The 27 MHz receiver in a small toy needs an aerial of at least 100 mm that keeps its shape by itself, since the stage is trimmed once it is fitted. It is soldered into a 1 mm hole in a board 1 mm thick. Taking the hole at the board's underside as datum, the free space is a flat round one under the toy's back: 40 mm across, between 16 and 20 mm up, with its centre 18 mm to the left of the hole and 4 mm forward. Motor wires run below it. Quantity: 100,000 a year.

A straight aerial of 100 mm does not fit the space, so the wire rises and then runs round it. Brass solders well and, at 0.8 mm, is stiff enough to stand without a clip. It enters the 1 mm hole easily.

- The wire starts 0.5 below the board, for the solder joint, and rises 19.5. Its centre then lies 19 above the underside, clear of the motor wires.
- A bend of 2 mm radius turns it forward into a level loop of 18 mm radius. With the wire's thickness that is 36.8 mm across, inside the 40.
- The loop covers 290 degrees, so its end stays well away from its start and cannot short the turn.
- Length: 17.5 + 3.1 + 2 + 18 × 5.06 = 114 mm.
- One knee and one constant curve make it a quick job on a wire former, with no waste.

The model, in FreeCAD:

```python
"""Aerial. A wire that rises from the board and loops round under the toy's back.

The origin is the wire's lower end, 0.5 below the board's underside; z is up and -y is forward.
"""

import math
import FreeCAD as App
import Part
from FreeCAD import Vector

AERIAL_D = 0.8
AERIAL_RISE = 19.5
AERIAL_KNEE_R = 2
AERIAL_LOOP = (18, 290)


def polar(radius, degrees):
    return radius * math.cos(math.radians(degrees)), radius * math.sin(math.radians(degrees))


(radius, angle), ahead = AERIAL_LOOP, 2 * AERIAL_KNEE_R

knee_start = Vector(0, 0, AERIAL_RISE - AERIAL_KNEE_R)
knee_middle = Vector(0, -AERIAL_KNEE_R, AERIAL_RISE - AERIAL_KNEE_R) + Vector(0, *polar(AERIAL_KNEE_R, 45))
knee_end = Vector(0, -AERIAL_KNEE_R, AERIAL_RISE)
loop = [Vector(radius, -ahead, AERIAL_RISE) + Vector(*polar(radius, 180 + angle * k / 2), 0) for k in range(3)]

path = Part.Wire([
    Part.LineSegment(Vector(0, 0, 0), knee_start).toShape(),
    Part.Arc(knee_start, knee_middle, knee_end).toShape(),
    Part.LineSegment(knee_end, loop[0]).toShape(),
    Part.Arc(*loop).toShape(),
])
profile = Part.Wire([Part.Circle(Vector(0, 0, 0), Vector(0, 0, 1), AERIAL_D / 2).toShape()])
aerial = path.makePipeShell([profile], True, False)

result = aerial
Part.show(result)
```
